- Job: spreads a capo's clamping force on the back of a guitar neck and centres the capo there.
- Neck: rounded back, radius 20 to 30 mm.
- Screw (datum: its axis, and the shoulder that pushes the plate's back): shoulder 5.95 mm across. In front of it is a 3 mm tenon, solid for 0.7 mm, then hollow; its end is flared to 4.1 mm to keep the plate on. The screw must turn freely while the plate stays still.
- A heat-shrink sleeve will be pulled over the plate, so corners must not cut it.
- Room: the frame's arms are 50 mm apart.
- Load: 53 N, up to 200 N when overtightened, without taking a set.
- 20,000 a year.

A round neck settles by itself in a shallow V, so the plate is a strip with two legs, each bent 14 degrees toward the neck. A neck of 30 mm radius touches 30 x sin 14° = 7.3 mm from the middle, well within the 11.2 mm legs. The bend has a 10 mm inside radius, tighter than any neck, so contact is always on the flats.

The weakest section is across the hole. With 100 N on each leg it sees at most 100 x 7.3 / 1.25 = 584 MPa, which calls for spring steel. Strip 1.2 mm thick and 9.6 mm wide is pierced, notched, bent and cut off in a progressive die.

The hole is then drilled out to 3.2 mm and countersunk to 4.4 mm on the neck side. The flared tenon sits in the countersink with play all round, so the screw turns and the plate doesn't scrub the neck. The leg ends have 2 mm corners, so that the sleeve slips over and doesn't split.

CAD program (CadQuery, mm):

```python
"""Saddle plate."""

import math

import cadquery as cq

PLATE_T, PLATE_H, PLATE_R, VEE, PLATE_LEG = 1.2, 9.6, 10, 14, 11.2
PLATE_CORNER = 2
SWIVEL_D, SWIVEL_SINK = 3.2, 4.4  # the flare leaves the plate 0.2 of play, sideways and endways


def vee_point(radius, leg, side=1):
    """A point of the saddle's V, at a radius of the bend and a way along the straight leg."""
    vee = math.radians(VEE)
    x = radius * math.sin(vee) + leg * math.cos(vee)
    y = radius * math.cos(vee) - leg * math.sin(vee)
    return side * x, y - PLATE_T - PLATE_R


# the plate's back touches the origin
BACK_R = PLATE_R + PLATE_T
part = (
    cq.Workplane("XY", origin=(0, 0, -PLATE_H / 2))
    .moveTo(*vee_point(BACK_R, 0, -1))
    .threePointArc((0, 0), vee_point(BACK_R, 0))
    .lineTo(*vee_point(BACK_R, PLATE_LEG))
    .lineTo(*vee_point(PLATE_R, PLATE_LEG))
    .lineTo(*vee_point(PLATE_R, 0))
    .threePointArc((0, -PLATE_T), vee_point(PLATE_R, 0, -1))
    .lineTo(*vee_point(PLATE_R, PLATE_LEG, -1))
    .lineTo(*vee_point(BACK_R, PLATE_LEG, -1))
    .close()
    .extrude(PLATE_H)
)
part = part.faces("<X or >X").edges("<Z or >Z").fillet(PLATE_CORNER)

result = part.copyWorkplane(cq.Workplane("XZ", origin=(0, -2 * PLATE_T, 0))).cskHole(
    SWIVEL_D, SWIVEL_SINK + 2 * PLATE_T, 90, 3 * PLATE_T
)
```
